When a 2.6 kg quadcopter lands tail first, the rear edge of its floor plate scrapes and splits. A replaceable piece under the tail should take that wear.

Datum: midway between the two M3 tail screws, which are 20 mm apart; rearwards is positive.
- The floor's rear edge is at +4.3 and its sides are at ±14.4.
- An opening in the floor, 10 mm wide, ends at -2.5 and should stay open.
- A flexible antenna holder, 9.5 mm wide, hangs down behind the floor from +5.8.
- Between the floor's underside and the ground there are 4.6 mm, of which the screw heads need 1.65.
- 3,000 a year.

To take the wear, the lip must stand out beyond the floor. It is 30 mm wide, 0.6 mm more than the floor on each side, and reaches 5.3 mm behind the screws. That is 1 mm past the floor's edge and 0.5 mm short of the antenna holder.

I rout it from 1.5 mm carbon-epoxy sheet. With the screw heads it takes 3.15 of the 4.6 mm above the ground, so the tail doesn't rest on it when the aircraft stands level.

The front edge steps back in the middle to 0.5 mm ahead of the screw line, which leaves the floor's opening free. Round the screws it runs further forward, so there are 2.7 mm of laminate in front of each 3.2 mm hole. The rear corners have a radius of 3.5 mm, so they slide over grass instead of catching.

The tail screws hold it, and a worn lip comes off with them. Their heads stand 1.65 mm below the lip and would touch flat ground before it until the tail is about 22° down. But from about 8° (4.5 / 33) the aircraft lands on the rear motors' screws, whose heads are 33 mm further back and 4.5 mm higher. So on flat ground the tail screws wear and the lip doesn't touch; it guards the floor's edge against stones and ridges. Change them while the key still grips.

CAD program (FreeCAD, mm):

```python
"""Rear lip. The brief's datum, midway between the tail screws, is at (0, 85.5) here; +y is rearwards."""

import math
import FreeCAD as App
import Part
from FreeCAD import Vector

REAR_LIP_T = 1.5
M3_CLEAR = 3.2
REAR_POST = (10, 85.5)
REAR_LIP_HALF = [(15, 90.8, 3.5), (15, 81.2, 3), (7, 81.2, 2), (4.5, 85, 2)]


def outline(corners):
    """A face through (x, y, radius) corners."""
    points = [Vector(x, y, 0) for x, y, _ in corners]
    ends = []
    for k, (here, corner) in enumerate(zip(points, corners)):
        back = (points[k - 1] - here).normalize()
        on = (points[(k + 1) % len(points)] - here).normalize()
        half, r = back.getAngle(on) / 2, corner[2]
        reach = r / math.tan(half)
        middle = here + (back + on).normalize() * (r / math.sin(half) - r)
        ends.append((here + back * reach, middle, here + on * reach))
    edges = []
    for (first, middle, last), following in zip(ends, ends[1:] + ends[:1]):
        edges.append(Part.Arc(first, middle, last).toShape())
        edges.append(Part.LineSegment(last, following[0]).toShape())
    return Part.Face(Part.Wire(edges))


def flipped(corners):
    return [(-x, y, r) for x, y, r in corners]


def both_sides(half):
    return half + flipped(half)[::-1]


def pair(x, y):
    return [(x, y), (-x, y)]


lip = outline(both_sides(REAR_LIP_HALF)).extrude(Vector(0, 0, REAR_LIP_T))
for x, y in pair(*REAR_POST):
    lip = lip.cut(Part.makeCylinder(M3_CLEAR / 2, REAR_LIP_T + 2, Vector(x, y, -1)))

result = lip
Part.show(result)
```
